We need the carrier that guides and seals a 16 mm rod where it leaves the 44 mm bore of a shock absorber. A round-wire snap ring in the bore, 1.6 mm thick and 42.4 mm inside, stops it from leaving. Datum is that ring's inner face, with depths toward the oil.

It holds these bought parts: wiper 16 x 24 x 4, facing out; bush 16 x 18 x 15; U-cup seal 16 x 24 x 5, open to the oil. Then come a washer, 31.8 mm across and 1.5 thick, and a rubber buffer 31.8 mm across and 9 tall, with a bead 33.5 mm across and 2 high at its foot. The buffer's free face must lie at 34 mm.

Outward of the datum, 4 mm is free. Oil reaches 6 MPa and 100 °C, which pushes the carrier out with 7.9 kN. It must also seal against the bore. 20,000 a year.

Everything is round, so I turn it from 6061-T6 bar. The body is 43.9 mm across and 33 mm long. Its outer 3 mm are cut down to 42.2 mm, so they pass inside the snap ring, and the shoulder behind them rests on the wire. With the ring's gap allowed for, the load is 7,900 / (π x 44 x 0.94) = 61 N per mm of wire. The round wire meets the shoulder close to its edge, so this needs a pressure test.

From outside come the wiper's and the bush's seats. A 1.5 mm web with a 16.4 mm hole then backs the U-cup, so that pressure cannot push it into the bush. The seal's room is 6 mm long for a 5 mm seal. Beyond it a 32 mm bore takes washer and buffer, with a 33.7 mm groove into which the bead snaps.

The outer O-ring has a 2.5 mm cord in a groove 40 mm across, which squeezes it by 20%.

The model, in FreeCAD:

```python
"""Seal head. z runs toward the oil from the outer face, which lies 3 mm outward of the datum."""

import FreeCAD as App
import Part
from FreeCAD import Vector

BORE = 44
SLIP = 0.1
LOOSE = 0.2
SQUEEZE, GLAND = 0.2, 1.35  # O-ring grooves: the share of the cord that is squeezed, and their width in cords
CLIP_WIRE = 1.6
WIPER_H = 4
GLAND_NOSE = 3
GLAND_L = 33
GLAND_RING_Z = 14
GLAND_CORD = 2.5
BUSH_D = 18
BUSH_L = 15
LIP_D = 16.4
LIP_L = 1.5
SEAL_D = 24
SEAL_ROOM = 6
SEAL_WASHER_T = 1.5
RUBBER_D = 32
BEAD_D = 33.5
BEAD_L = 2
SEAL_Z = WIPER_H + BUSH_L + LIP_L
RUBBER_Z = SEAL_Z + SEAL_ROOM + SEAL_WASHER_T

nose_r = (BORE - CLIP_WIRE - LOOSE) / 2
head_r = (BORE - SLIP) / 2

# Half section: up the outside, then down the stepped bore
section = [
    (nose_r - 0.3, 0),
    (nose_r, 0.3),
    (nose_r, GLAND_NOSE),
    (head_r, GLAND_NOSE),
    (head_r, GLAND_L - 1),
    (head_r - 1, GLAND_L),
    (RUBBER_D / 2 + 0.8, GLAND_L),
    (RUBBER_D / 2, GLAND_L - 0.8),
    (RUBBER_D / 2, SEAL_Z + SEAL_ROOM),
    (SEAL_D / 2, SEAL_Z + SEAL_ROOM),
    (SEAL_D / 2, SEAL_Z),
    (LIP_D / 2, SEAL_Z),
    (LIP_D / 2, SEAL_Z - LIP_L),
    (BUSH_D / 2, SEAL_Z - LIP_L),
    (BUSH_D / 2, WIPER_H),
    (SEAL_D / 2, WIPER_H),
    (SEAL_D / 2, 0.4),
    (SEAL_D / 2 + 0.4, 0),
]
outline = Part.makePolygon([Vector(r, 0, z) for r, z in section + section[:1]])
body = Part.Face(outline).revolve(Vector(0, 0, 0), Vector(0, 0, 1), 360)

# O-ring groove, centred on GLAND_RING_Z
groove_base = Vector(0, 0, GLAND_RING_Z - GLAND * GLAND_CORD / 2)
ring_groove = Part.makeCylinder(BORE / 2, GLAND * GLAND_CORD, groove_base).cut(
    Part.makeCylinder(BORE / 2 - (1 - SQUEEZE) * GLAND_CORD, GLAND * GLAND_CORD, groove_base)
)

# Groove in the bore for the bead of the rubber
bead_groove = Part.makeCylinder((BEAD_D + LOOSE) / 2, BEAD_L, Vector(0, 0, RUBBER_Z))

result = body.cut(ring_groove).cut(bead_groove)
Part.show(result)
```
